- Closes the open side of a belt wheel's cover, so that fingers can't reach where belt and wheel meet. One is needed at each end of the machine.
- Datum: the back face of the wheel's bracket, at the level of its foot's underside; x runs forward, z up.
- It lies against the bracket's edge, x = 0 to 8, which is flat from z = 14 upward. M4 threads at x = 4: z = 32 for a screw, z = 56 for the stud of a rubber buffer. At one end an M4 adjusting screw also passes at z = 44.3.
- Belt: 10 mm wide, crossing at z = 25.6 and 63, about 2.2 mm thick with its teeth. Its middle is at x = 16 at one end and x = 28 at the other.
- The cover's side wall stands at x = 43 to 46, and its top at z = 72 to 75. Its open edge stops 8 mm short of the plate. At the end with the adjusting screw the bracket is only 60 mm high, and the cover runs on behind it to a back wall at x = -17 to -14.
- The buffer takes up to 45 N. The belt should stay visible.
- 100 a year.

Clear acrylic, 3 mm thick and laser-cut, keeps the belt in sight. The plate is flat, 47 x 61 mm with 3 mm corners.

The belt runs in a different place at each end, 12 mm apart. Rather than two plates, one has windows 26 mm wide that suit both, with 2 mm beside the belt. They are 6 mm high, which leaves nearly 2 mm above and below it. Part of each window stays open, but a 12 mm test finger can't enter a 6 mm slot.

The plate starts at z = 14, where the bracket's edge becomes flat, and ends level with the cover's top at z = 75 and with the inside of its side wall at x = 43. It runs 4 mm past the bracket's back face, so the holes' centres lie 8 mm from the plate's edge. Of the three 4.5 mm holes, two take the buffer's stud and the screw. The third passes the adjusting screw and stays empty at the other end.

The 8 mm between the plate and the cover's edge may stay open: the belt meets its wheel 22 mm behind that edge, and ISO 13857 asks for 20 mm. But at the end with the adjusting screw, the guard can't keep fingers out while the bracket is only 60 mm high. The plate's back edge at x = -4 and the cover's back wall at x = -14 lie 10 mm apart in x and 8 mm along the belt, which leaves a slot of nearly 13 mm. Through it and over the bracket's top a finger can reach belt and wheel about 40 mm in, where 120 mm are asked for. The bracket's designer is therefore asked to make it 70 mm high, which closes this way to 2 mm under the cover's top. The guard fits the higher bracket as it is, since the plate reaches up to z = 75. Until that bracket is fitted, the belt may not run with fingers in reach of this end.

The model, in CadQuery:

```python
"""Nip guard. A clear plate across the open side of each cover, which keeps fingers from where the belt runs onto its wheel.

Drawn lying flat, from the brief's datum: x is the brief's x, y is its z, and z runs through the plate's thickness.
"""

import cadquery as cq

SIDES = (-1, 1)
CLEAR = {3: 3.4, 4: 4.5, 5: 5.5, 6: 6.6}
FRAME_TOP = 361
RAIL_AXIS = 25
BLOCK_TOP = 20
PAD_T = 8
RAIL_Z = FRAME_TOP + PAD_T
SADDLE_Z = RAIL_Z + RAIL_AXIS + BLOCK_TOP
SADDLE_T = 10
SADDLE_TOP = SADDLE_Z + SADDLE_T
PULLEY_D = 37.4
PULLEY_W = 14
PULLEY_GAP = 1
BELT_Y = -30
PULLEY_Z = SADDLE_TOP - PULLEY_D / 2
ANGLE_T = 8
BELT_REACH = ANGLE_T + PULLEY_GAP + PULLEY_W / 2  # from the bracket's back face to the belt's middle, at the motor's end
MOTOR_Y, IDLER_Y = BELT_Y + BELT_REACH, -2
NOTCH_R = 6
AXIS_H = PULLEY_Z - FRAME_TOP
EDGE_HOLES = (56, 32)
GUARD_T, GUARD_R, GUARD_LAP, GUARD_WINDOW = 3, 3, 4, (14 + IDLER_Y - MOTOR_Y, 6)
COVER_T = 3
COVER_H = 78
COVER_DEEP = 43


wide, low, high = COVER_DEEP, ANGLE_T + NOTCH_R, COVER_H - COVER_T
windows = (
    cq.Workplane("XY")
    .pushPoints([((MOTOR_Y + IDLER_Y) / 2 - BELT_Y, AXIS_H + s * PULLEY_D / 2) for s in SIDES])
    .rect(*GUARD_WINDOW)
    .extrude(GUARD_T)
    .edges("|Z")
    .fillet(2)
)
guard = (
    cq.Workplane("XY")
    .center((wide - GUARD_LAP) / 2, (low + high) / 2)
    .rect(wide + GUARD_LAP, high - low)
    .extrude(GUARD_T)
    .edges("|Z")
    .fillet(GUARD_R)
    .cut(windows)
    .faces(">Z")
    .workplane(origin=(0, 0, 0))
    .pushPoints([(ANGLE_T / 2, z) for z in (*EDGE_HOLES, AXIS_H)])
    .hole(CLEAR[4])
)

result = guard
```
